A lead screw in a prosthetic finger needs its foot centred, and a stop for when it pushes back toward its motor. Take heights from the gearmotor's front face, which screws up into the housing from below. The housing's thread has a 9.5 mm core up to 1.45 mm, where it steps in to a 9 mm bearing seat. The bearing's turning washer starts at 1.8 mm and must not be touched. The screw's steel collar is 7.4 mm across and reaches from 0.65 to 1.8 mm; the 2 mm motor shaft enters it from below. The collar turns at up to 715 rpm, greased, and can push down with up to 200 N. Make 750 a year.

The part is a plain bearing in two directions, so I turn it as a small cup from phosphor bronze, which runs well against the steel collar.

Its outside is 9.4 mm, which drops into the thread's core and catches the step of the 9 mm seat. At 1.45 mm high, it is clamped between that step and the gearhead, and its rim lies 0.35 mm below the turning washer. When the screw pushes down, the washer sinks with it by 0.15 mm, and 0.2 mm is left.

The wall is bored to 7.5 mm and centres the collar with 0.1 mm of play. The floor is 0.5 mm thick, which leaves 0.15 mm under the collar so that the screw is never pinched. It lies flat on the gearhead and does not bend. A push of 200 N on the ring between 4 and 7.4 mm is 6.6 MPa. The 4 mm hole in the floor clears the motor shaft.

The model, in build123d:

```python
"""Bearing retainer. A bronze cup that the gearhead clamps on the seat's mouth, clear of the bearing: its wall centres the screw's collar, and its floor takes the screw's push."""

from build123d import *

SCREW_D = 4
GUIDE_D = 7.5
BEARING_TOP = -25.8
MOTOR_FACE = -31.6
BEARING_D = 9
BEARING_W = 4
RETAINER_FLOOR = 0.5
WASHER_GAP = 0.35


def rod(d, z0, z1):
    return Solid.make_cylinder(d / 2, z1 - z0, Plane((0, 0, z0)))


SEAT_MOUTH = BEARING_TOP - BEARING_W - WASHER_GAP


def sleeve(outside, bore, length):
    with BuildPart() as tube:
        with BuildSketch():
            Circle(outside / 2)
            Circle(bore / 2, mode=Mode.SUBTRACT)
        extrude(amount=length)
    return tube.part


RETAINER_D, RETAINER_L = BEARING_D + 0.4, SEAT_MOUTH - MOTOR_FACE

with BuildPart() as retainer:
    add(sleeve(RETAINER_D, SCREW_D, RETAINER_L))
    add(rod(GUIDE_D, RETAINER_FLOOR, RETAINER_L), mode=Mode.SUBTRACT)

result = retainer.part
```
